A servo motor's rotor has magnets glued into pockets that run the length of its steel core. Each end of the core needs a disc that closes the pockets and gives stock to drill away for balancing.

- Shaft: steel, 14.02 mm across at the disc. The seat runs 3.5 mm past the core's rear end. In front, the disc lies between the core and a 19.5 mm collar, which can be placed to suit it. Next to the collar, the shaft is cut back to 13.6 mm for a length of 1 mm.
- Core: 30 mm across, with ten magnets round the shaft, lying between 8.3 and 14.4 mm from the axis. Neighbouring poles are opposite, and the disc must not carry flux between them.
- Around the disc: fixed plastic with a bore of 30.9 mm.
- Motion: turns with the shaft at 3,000 rpm, and must not loosen at 120 °C.
- Quantity: 40,000 a year, two in each motor.

A steel disc would short-circuit the magnets at the core's ends, so this one is 6061-T6 aluminium. It is a plain ring, turned and parted from tube, which wastes little metal in the middle.

The 29 mm outside diameter reaches 0.1 mm past the magnets' outer corners, so none can creep out endways. It also leaves 0.95 mm to the fixed plastic round it.

The bore is 13.99 mm, a press fit 0.03 mm tight on the shaft. Aluminium grows more than steel, but the grip lasts for 0.03 / (14 x 0.0000115) = 186 K of heating, well beyond 120 °C.

At 2.5 mm thick, the disc can take shallow balancing holes that don't break through to the magnets, and it fits on the 3.5 mm of seat behind the core. Both faces are flat and alike, so it can go on either way round and at either end.

The part in OpenSCAD (millimetres):

```openscad
// End disc.

$fn = 96;

disc_d = 29;
disc_bore = 13.99;
disc_t = 2.5;

eps = 0.01;

difference() {
    cylinder(d = disc_d, h = disc_t);
    translate([0, 0, -eps])
        cylinder(d = disc_bore, h = disc_t + 2 * eps);
}
```
